A toothed-belt pulley is held on its axle by one M8 cap screw, tightened to 8 N m. The part wanted goes under that screw's 13 mm head. It clamps the pulley and keeps the belt from running off that side, where the pulley has no flange of its own.

Take the pulley's end face as datum. The axle stops 0.5 mm below it. The pulley's bore is 20 mm, opening to 21 at its chamfer, and its rim measures 54.6 mm. The belt's edge runs 1.5 mm behind the face, and its back lies on a 59 mm circle. The hull floor is 34 mm below the axis. Some water seeps into this space. Make 100 a year.

One plain disc can do both jobs. At 60 mm across it stands half a millimetre beyond the belt's back and still clears the floor by 4 mm. The bore is 9 mm for the M8 screw.

Thickness follows from the clamp. 8 N m gives roughly 5 kN, which the disc must carry from the screw head out to the edge of a 21 mm opening. At 5 mm thick, the bending stress averaged over a section through the middle is about 40 MPa, so the disc stays flat against the pulley.

I cut it by laser from 304 sheet, which needs no coating to wear off where the belt rubs. Tumbling takes the burr off the rim, so it does not cut the belt.

The model, in build123d:

```python
"""End washer."""

from build123d import *

CLEAR = {3: 3.4, 4: 4.5, 5: 5.5, 6: 6.6, 8: 9}  # ISO 273 medium
FLANGE_D = 60
END_WASHER_T = 5


def holes(plane, places, d, depth, mode=Mode.SUBTRACT):
    """Round holes along the plane's normal."""
    with BuildSketch(plane) as sketch:
        with Locations(*places):
            Circle(d / 2)
    extrude(sketch.sketch, amount=depth, dir=plane.z_dir, mode=mode)


def bosses(plane, places, d, height):
    holes(plane, places, d, height, Mode.ADD)


bore = CLEAR[8]
outside = FLANGE_D
thickness = END_WASHER_T

with BuildPart() as part:
    bosses(Plane.XY, [(0, 0)], outside, thickness)
    holes(Plane.XY, [(0, 0)], bore, thickness)

result = part.part
```
